Job: close the top of a rover's body against rain, and seat an electronics box. Datum: the drive axle's middle, y forward.

The frame below is 352 wide, from y -396 to 80, and open over much of x ±140. It takes M5 at x ±160, y 60, -155, -376. Butyl sealant, laid round its openings and every screw hole, beds your part on it.

The box, 278 × 336, is centred at y -155 on a foam seal that pushes down with about 25 N a screw. Its M5 at x ±60, y -7 and -303 reach the frame. Eight more, at x ±126, y -290, -210, -100 and -20, find only your part. Seven cable glands, up to 23 across, hang from the box at x -113, every 38 from y -269 to -41. More room for hands there is welcome.

Two masts stand on top: M5 at x ±32, y 66 and -376, each with a cable and grommet (10 mm hole) midway. A hatch on the rear slope has its top edge at y -401 and closes on a foam gasket; no water may run in behind it. 100 a year.

This is a roof with a hole under the box, so one flat sheet serves: 5052-H32, 1.5 mm, laser-cut and powder-coated.

The window is 260 × 270 mm. It passes all seven glands and leaves a land under the box's walls for the foam. Eight of the box's screws would fall inside it or on its edge, so round ears 16 mm wide reach in to them. They stand clear of the glands and carry M5 clinch nuts. At 25 N on a lever of 14 mm to the frame, an ear sees at most about 58 MPa.

The four end screws, the masts' screws and the deck's own pass through 5.5 mm holes into the frame. The butyl keeps rain out of the joint between the two sheets.

At the rear the sheet runs on to y -402, 6 mm past the frame and 1 mm past the hatch's top edge, so water drips off outside. With so little overhang a clinging drop can still creep back behind the hatch's edge; there the hatch's gasket stops it. Elsewhere it stops 1 to 2 mm short of the frame's edges.

CAD program (FreeCAD, mm):

```python
"""Deck. x and y count from the axle's middle; z = 0 is the sheet's underside."""

import math
import FreeCAD as App
import Part
from FreeCAD import Vector

LEFT, RIGHT = SIDES = (-1, 1)
CLEARANCE = {3: 3.4, 4: 4.5, 5: 5.5, 6: 6.6, 8: 9}  # screw: its hole
CLINCH = {3: (4.2, 6.3, 1.5), 4: (5.4, 7.9, 2), 5: (6.4, 8.7, 2), 6: (8.7, 11, 4)}  # thread: shank, body, height
HALF_W = 176
FRONT_Y = 80
REAR_TOP_Y = -396
MID_Y = -155  # centre of the box and of the pair of masts
PANEL_T = 1.5
DECK_HOLES = [(s * 160, y) for s in SIDES for y in (60, MID_Y, -376)]
WINDOW_R = 10
DECK_WINDOW = (260, 270)
EAVE = 6  # the deck reaches over the hatch's top edge
GROMMET_HOLE = {"Drive": 28, "Coax": 10}
MAST_OFFSET = 221
FOOT_PITCH = 64
BOX_HOLES = [(a * 60, b * 148) for a in SIDES for b in SIDES]  # through the deck into the frame
BOX_SIDE_HOLES, BOX_EAR_W = [(a * 126, b * y) for a in SIDES for b in SIDES for y in (55, 135)], 16  # into ears of the deck, between the glands; they shut the gasket's long sides


def polar(r, degrees, centre=(0, 0)):
    return centre[0] + r * math.cos(math.radians(degrees)), centre[1] + r * math.sin(math.radians(degrees))


def shifted(points, by):
    return [(x + by[0], y + by[1]) for x, y in points]


MAST_CENTRES = [(0, MID_Y + s * MAST_OFFSET) for s in SIDES]
FOOT_HOLES = [(a * FOOT_PITCH / 2, y) for _, y in MAST_CENTRES for a in SIDES]


def oblong(x0, x1, y0, y1, radius):
    """A plate of the sheet's thickness, with its upright edges rounded."""
    plate = Part.makeBox(x1 - x0, y1 - y0, PANEL_T, Vector(x0, y0, 0))
    return plate.makeFillet(radius, [e for e in plate.Edges if e.BoundBox.ZLength > PANEL_T / 2])


def box_ears(points):
    """A round ear at each of the box's screws, which reaches out to the side."""
    ears = []
    for x, y in points:
        side = math.copysign(1, x)
        a, b, tip, c, d = [Vector(*polar(BOX_EAR_W / 2, 270 - side * t, (x, y)), 0) for t in (0, 45, 90, 135, 180)]
        root = Vector(side * BOX_EAR_W, 0, 0)
        wire = Part.Wire([
            Part.makeLine(a + root, a),
            Part.Arc(a, b, tip).toShape(),
            Part.Arc(tip, c, d).toShape(),
            Part.makeLine(d, d + root),
            Part.makeLine(d + root, a + root),
        ])
        ears.append(Part.Face(wire).extrude(Vector(0, 0, PANEL_T)))
    return ears


deck = oblong(-HALF_W + 2, HALF_W - 2, REAR_TOP_Y - EAVE, FRONT_Y - 1, 3)

window_w, window_l = DECK_WINDOW
window = oblong(-window_w / 2, window_w / 2, MID_Y - window_l / 2, MID_Y + window_l / 2, WINDOW_R)
window = window.cut(box_ears(shifted(BOX_SIDE_HOLES, (0, MID_Y))))

holes = []
for points, d in ((DECK_HOLES + FOOT_HOLES + shifted(BOX_HOLES, (0, MID_Y)), CLEARANCE[5]), (shifted(BOX_SIDE_HOLES, (0, MID_Y)), CLINCH[5][0]), (MAST_CENTRES, GROMMET_HOLE["Coax"])):
    for x, y in points:
        holes.append(Part.makeCylinder(d / 2, PANEL_T, Vector(x, y, 0)))

result = deck.cut(window).cut(holes)
Part.show(result)
```
